- A window for an infrared receiver on top of a toy drone. It must collect 940 nm light from all round the horizon and pass it down to the receiver, while hiding the inside from view.
- Datum: the top face of the housing's roof, on the receiver's axis.
- The roof is 1.05 mm thick and has a 6.3 mm round hole.
- Under the roof an opaque tube of 8.9 mm bore surrounds the hole. The receiver's board is 7.3 mm below the datum.
- Ribs on the roof around the hole are 0.3 mm high.
- It must not come out upward, even when a child picks at it.
- Dry use, daylight, knocks in falls of 1 m.
- 200,000 a year.

Light from the horizon arrives almost level, so a flat window would miss most of it. A dome standing 2.6 mm above the roof catches it from every side and clears the ribs. It is a half sphere of 3.05 mm radius on a short neck, with 0.1 mm of clearance in the hole.

The material is polycarbonate, tinted so dark that it looks black but passes 940 nm; it also takes knocks. The wall is an even 1.05 mm. The mould's cavity is polished and its core blasted, so the frosted inside scatters light down onto the receiver.

A 7.8 mm flange under the roof is wider than the hole, so the dome cannot be pulled out. It fits inside the tube and is glued. All of it is round and opens along the axis, so the mould is simple.

The model, in FreeCAD:

```python
"""Sensor dome. Passes infrared, and scatters it down onto the receiver from its frosted inside. Its flange is glued under the roof. The datum, the roof's top face, lies at z = UNIT_TOP, 5.2 mm over the origin"""

import math
import FreeCAD as App
import Part
from FreeCAD import Vector

WALL = 1.05  # the dome's wall, and the roof's thickness
UNIT_TOP = 5.2
DOME_R, DOME_TOP, DOME_FLANGE_R = 3.05, 7.8, 3.9

flange, centre, inner = UNIT_TOP - WALL, DOME_TOP - DOME_R, DOME_R - WALL


def quarter_arc(radius):
    mid = radius * math.sqrt(0.5)
    return Part.Arc(Vector(radius, 0, centre), Vector(mid, 0, centre + mid), Vector(0, 0, centre + radius)).toShape()


outline = Part.makePolygon([
    Vector(inner, 0, centre),
    Vector(inner + 0.07, 0, flange - WALL),
    Vector(DOME_FLANGE_R, 0, flange - WALL),
    Vector(DOME_FLANGE_R, 0, flange),
    Vector(DOME_R, 0, flange),
    Vector(DOME_R, 0, centre),
])
axis_line = Part.LineSegment(Vector(0, 0, DOME_TOP), Vector(0, 0, centre + inner)).toShape()
profile = Part.Wire(outline.Edges + [quarter_arc(DOME_R), axis_line, quarter_arc(inner)])
dome = Part.Face(profile).revolve(Vector(0, 0, 0), Vector(0, 0, 1), 360)

result = dome
Part.show(result)
```
